The rear half of a robot's head carries the emergency stop button and is bonded to the front half along an upright seam through the head's axis. The front half is a 280 mm drum there, 133 mm high with 3 mm walls, cut back to its outer 1.5 mm over the last 3 mm. From the axis at the lower rim, a 272 mm floor plate has its top 16 mm up, with M4 screws at 128.5 mm radius, 30° to each side of straight back. The roof takes a 22 mm stop button 75 mm behind the axis, held by a nut 25 mm wide and struck with up to 200 N; a 4 mm microphone at 97 mm; M3-size screws for a camera and its turret at 11 and 22 mm; and half of a 7 mm cable passage at the seam. It stands above germicidal lamps and is wiped daily; 200 a year.

What decides the wall is the blow on the stop button. Taken as a round plate of 113 mm radius, held up at its edge and loaded round the button's 22.5 mm hole, a 3.75 mm roof would see about 47 MPa at the hole's rim. ABS bears some 42 MPa, so that would be too thin by about 5 MPa. The roof is therefore 5 mm thick, which brings the rim to about 27 MPa. The front half's designer is asked for the same 5 mm roof, cut back to its outer 2.5 mm at the seam, and for screws that reach through it: M3x10 for the camera and 2.9x13 for the turret. The sum puts the button in the middle; its true place nearer the edge eases the load, but is not counted on. The estimate is still to be tested with a real blow.

The half is moulded with its mouth at the seam and drawn toward it, tilted 1.5° so that the flat roof lets go of the core. A 4 mm radius under the roof's edge and a sloping crown soften the corner.

A tongue, 1.4 mm thick at the sides and 2.3 mm at the roof, reaches 3 mm into the front half and leaves 0.1 mm for adhesive at the sides and 0.17 mm at the roof. Two ledges that blend into each other rest on the floor plate and take M4 inserts. The button's 22.5 mm hole and the small ones are drilled in a jig, and paint keeps the ultraviolet off the plastic.

The part in CadQuery (millimetres):

```python
"""Head back."""

import math
import cadquery as cq

PLATE_T = 3.04
CLEAR = {3: 3.4, 4: 4.5, 5: 5.5, 6: 6.6}  # ISO 273, medium
SWITCH_HOLE = 22.5  # IEC 60947-5-1, 22 mm operators
HEAD_R, CROWN_R, HEAD_H, HEAD_SHOULDER, SHOULDER_R = 140, 113, 133, 109, 16
CROWN_LEAN = math.atan2(HEAD_R - CROWN_R, HEAD_H - HEAD_SHOULDER)
DRUM_H = HEAD_SHOULDER - SHOULDER_R * math.tan(CROWN_LEAN / 2)
HEAD_WALL, ROOF_T = 3, 5  # the roof takes the blow on the stop button, which is hardest at the rim of its hole
ROOF_COVE = 4
LEDGE_COVES = (0.8, 1.5)
FLOOR_RECESS = 13
SHOULDER = [(DRUM_H + SHOULDER_R * math.sin(a), HEAD_R - SHOULDER_R * (1 - math.cos(a))) for a in (0, CROWN_LEAN / 2, CROWN_LEAN)]
CROWN = (HEAD_H, CROWN_R)
HEAD_LAP, LAP_GAP = 3, 0.1  # two mouldings bonded at a half lap, as no core leaves the screen's housing on the front half downward
NOTCH_D, NOTCH_FLARE = 7, 8  # the cable notch in the roof's seam, and the degrees of draft on its flanks
MIC_D = 4
MIC_Y = 97
STOP_Y = 75
TURRET_SCREW_R = 22
EYE_SCREWS = 22
BOSS_R, BOSS_ANGLES, LEDGE_R, LEDGE_T, INSERT_D = 128.5, (60, 120), 121, 3, 5
LEDGE_Z, LEDGE_BLEND = FLOOR_RECESS + PLATE_T, 40


def circle_of(r, angles):
    """Places on a circle."""
    return [(r * math.cos(math.radians(a)), r * math.sin(math.radians(a))) for a in angles]


BOSS_PLACES = circle_of(BOSS_R, BOSS_ANGLES)
TURRET_PLACES = circle_of(TURRET_SCREW_R, (90, 210, 330))


def inset(rows, wall):
    """Those rows as (radius, z), so far under the head's skin."""
    drop = wall * ROOF_T / HEAD_WALL / (HEAD_H - DRUM_H)
    return [(r - wall, z - drop * (z - DRUM_H)) for z, r in rows]


def drum_wall(outer, inner):
    """The half section of a layer of the head's drum, between two depths under its skin."""
    *skin, rim = inset(SHOULDER + [CROWN], outer)
    *blend, crown = inset(SHOULDER + [CROWN], inner)
    lean = math.atan2(crown[1] - blend[-1][1], blend[-1][0] - crown[0])
    cove = ROOF_COVE * math.tan(lean / 2)
    return (
        cq.Workplane("XZ")
        .moveTo(skin[0][0], 0)
        .lineTo(*skin[0])
        .threePointArc(skin[1], skin[2])
        .lineTo(*rim)
        .lineTo(0, rim[1])
        .lineTo(0, crown[1])
        .lineTo(crown[0] - cove, crown[1])
        .tangentArcPoint((crown[0] + cove * math.cos(lean), crown[1] - cove * math.sin(lean)), relative=False)
        .lineTo(*blend[2])
        .threePointArc(blend[1], blend[0])
        .lineTo(blend[0][0], 0)
        .close()
    )


def head_ledges(angles):
    """Two ledges that stand on the head's floor, blended into each other; each takes a heat-set M4 insert."""
    reach = 40
    corners = [(LEDGE_R, LEDGE_Z), (LEDGE_R + reach, LEDGE_Z), (LEDGE_R + reach, LEDGE_Z + LEDGE_T + 1.7), (LEDGE_R, LEDGE_Z + LEDGE_T)]
    ledge = cq.Workplane("XZ").polyline(corners).close().extrude(HEAD_R, both=True)
    first, second = [ledge.rotate((0, 0, 0), (0, 0, 1), angle) for angle in angles]
    return (
        first.union(second)
        .edges("|Z")
        .edges(cq.selectors.NearestToPointSelector((0, 0, 0)))
        .fillet(LEDGE_BLEND)
    )


def wall_corners(part, z):
    """The long curves in which the flat faces at that height meet the head's wall."""
    return part.edges().filter(
        lambda e: e.geomType() != "LINE" and e.Length() > 1.5 * LEDGE_BLEND and abs(e.Center().z - z) < 1
    )


def head_lap(outer, inner):
    """A layer of the drum just ahead of the seam."""
    slab = cq.Workplane("XY", origin=(0, -HEAD_LAP / 2, 0)).box(4 * HEAD_R, HEAD_LAP, 4 * HEAD_H)
    return drum_wall(outer, inner).revolve(360, (0, 0, 0), (0, 1, 0)).intersect(slab)


def roof_notch():
    """Lets the ceiling camera's cable through the seam; it widens toward the other half."""
    flare = math.radians(NOTCH_FLARE)
    x, y = NOTCH_D / 2 * math.cos(flare), NOTCH_D / 2 * math.sin(flare)
    mouth_x, mouth_y = x + NOTCH_D * math.sin(flare), y - NOTCH_D * math.cos(flare)
    return (
        cq.Workplane("XY", origin=(0, 0, HEAD_H))
        .moveTo(x, y)
        .threePointArc((0, NOTCH_D / 2), (-x, y))
        .lineTo(-mouth_x, mouth_y)
        .lineTo(mouth_x, mouth_y)
        .close()
        .extrude(2 * HEAD_WALL, both=True)
    )


def back_moulding():
    back = (
        head_ledges(BOSS_ANGLES)
        .intersect(cq.Workplane("XY").circle(HEAD_R - HEAD_WALL / 2).extrude(HEAD_H))
        .union(drum_wall(0, HEAD_WALL).revolve(180, (0, 0, 0), (0, 1, 0)))
    )
    for z, cove in zip((LEDGE_Z, LEDGE_Z + LEDGE_T), LEDGE_COVES):
        back = wall_corners(back, z).fillet(cove)
    return back.union(head_lap(HEAD_WALL / 2 + LAP_GAP, HEAD_WALL)).cut(roof_notch())


inserts = cq.Workplane("XY").pushPoints(BOSS_PLACES).circle(INSERT_D / 2).extrude(2 * FLOOR_RECESS)

result = (
    back_moulding()
    .cut(inserts)
    .copyWorkplane(cq.Workplane("XY", origin=(0, 0, HEAD_H)))
    .pushPoints([TURRET_PLACES[0], (0, EYE_SCREWS / 2)])
    .hole(CLEAR[3])
    .pushPoints([(0, STOP_Y)])
    .hole(SWITCH_HOLE)
    .pushPoints([(0, MIC_Y)])
    .hole(MIC_D, 2 * HEAD_WALL)
)
```
